A vacuum drive is pumped through a short elbow on its side. This part is the outer half of that elbow, where the customer's pump line clamps on.

- Pump side: ISO 2861 DN25 clamp joint, 40 mm rim with a 15° taper behind it, and a 26.2 mm recess for the centring ring.
- Drive side: welded to a 25.4 mm tube of 22 mm bore, whose end is cut 12° off square.
- The pump line's axis leans 24° from the tube's axis.
- Sealing face 24 to 32 mm from the point where the two axes cross, with room behind the rim for the clamp.
- Vacuum inside, 1 bar outside; no pockets that trap gas.
- 200 a year.

The 24° lean is shared equally: the tube is cut at 12°, so this stub is cut at 12° too, and the two oval ends match for welding all round. Stub and flange are one piece of 304, turned from bar, which saves a second weld near the sealing face.

The stub repeats the tube's 25.4 mm outside and 22 mm bore, so the 1.7 mm walls meet edge to edge. Air pressure stresses them by only 0.1 × 12.7 / 1.7 = 0.75 MPa; welding and handling need the wall.

The sealing face lies 27 mm from the mitre's middle. On the short side that leaves 19 mm of straight stub behind the taper for the clamp. The rim is 3 mm thick, and the recess is 2.5 mm deep. A fine groove, 0.5 mm wide, runs round the stub. The mitre is cut last, on an angle plate, while the finished flange gives a true face to hold.

The part in build123d (millimetres):

```python
"""Port flange."""

import math
from build123d import *

PORT_TUBE_D = 25.4
PORT_TUBE_WALL = 1.7
PORT_MITRE = 12
KF_D, KF_RIM, KF_TAPER, KF_RECESS_D, KF_RECESS, KF_LONG = 40, 3, 15, 26.2, 2.5, 27  # ISO 2861 DN25 clamp flange
KF_BORE = PORT_TUBE_D - 2 * PORT_TUBE_WALL
KF_TOE = 3  # of stub beyond the middle of the mitre, before that is cut
KF_CONE = (KF_D - PORT_TUBE_D) / 2 * math.tan(math.radians(KF_TAPER))
KF_SEAM_AT, KF_SEAM = KF_LONG - KF_RIM - KF_CONE - 3.5, (25.1, 0.5)  # the fine line round the stub
PORT_FLANGE_OUTSIDE = [(PORT_TUBE_D, -KF_TOE), (PORT_TUBE_D, KF_LONG - KF_RIM - KF_CONE), (KF_D, KF_LONG - KF_RIM), (KF_D, KF_LONG, 0.3)]
PORT_FLANGE_BORE = [(KF_BORE, -KF_TOE), (KF_BORE, KF_LONG - KF_RECESS), (KF_RECESS_D, KF_LONG - KF_RECESS), (KF_RECESS_D, KF_LONG, 0.3)]


def chamfered(corners):
    """For each corner of a closed turned outline, its one or two points (diameter, z)."""
    spots = [Vector(d / 2, z) for d, z, *_ in corners]
    points = []
    for k, (here, corner) in enumerate(zip(spots, corners)):
        beside = (spots[k - 1], spots[(k + 1) % len(spots)])
        ends = [here + (other - here).normalized() * corner[2] for other in beside] if len(corner) > 2 else [here]
        points.append([(2 * end.X, end.Y) for end in ends])
    return points


def closed(outside, bore=()):
    """The corners all round a half section; a blind or missing bore closes on the axis."""
    bore = list(bore) or [(0, outside[0][1]), (0, outside[-1][1])]
    before = [(0, outside[0][1]), (0, bore[0][1])] if bore[0][1] > outside[0][1] else []
    after = [(0, bore[-1][1]), (0, outside[-1][1])] if bore[-1][1] < outside[-1][1] else []
    return list(outside) + (before + bore + after)[::-1]


def half_section(outside, bore=()):
    with BuildSketch(Plane.XZ) as section:
        Polygon(*[(d / 2, z) for pair in chamfered(closed(outside, bore)) for d, z in pair], align=None)
    return section.sketch


def band(d0, d1, z, wide):
    """The half section of a plain ring or groove."""
    return half_section([(max(d0, d1), z), (max(d0, d1), z + wide)], [(min(d0, d1), z), (min(d0, d1), z + wide)])


with BuildPart() as flange:
    revolve(half_section(PORT_FLANGE_OUTSIDE, PORT_FLANGE_BORE), axis=Axis.Z)
    revolve(band(KF_SEAM[0], KF_D, KF_SEAM_AT, KF_SEAM[1]), axis=Axis.Z, mode=Mode.SUBTRACT)
    split(bisect_by=Plane(Rot(-PORT_MITRE, 0, 0)))

result = flange.part
```
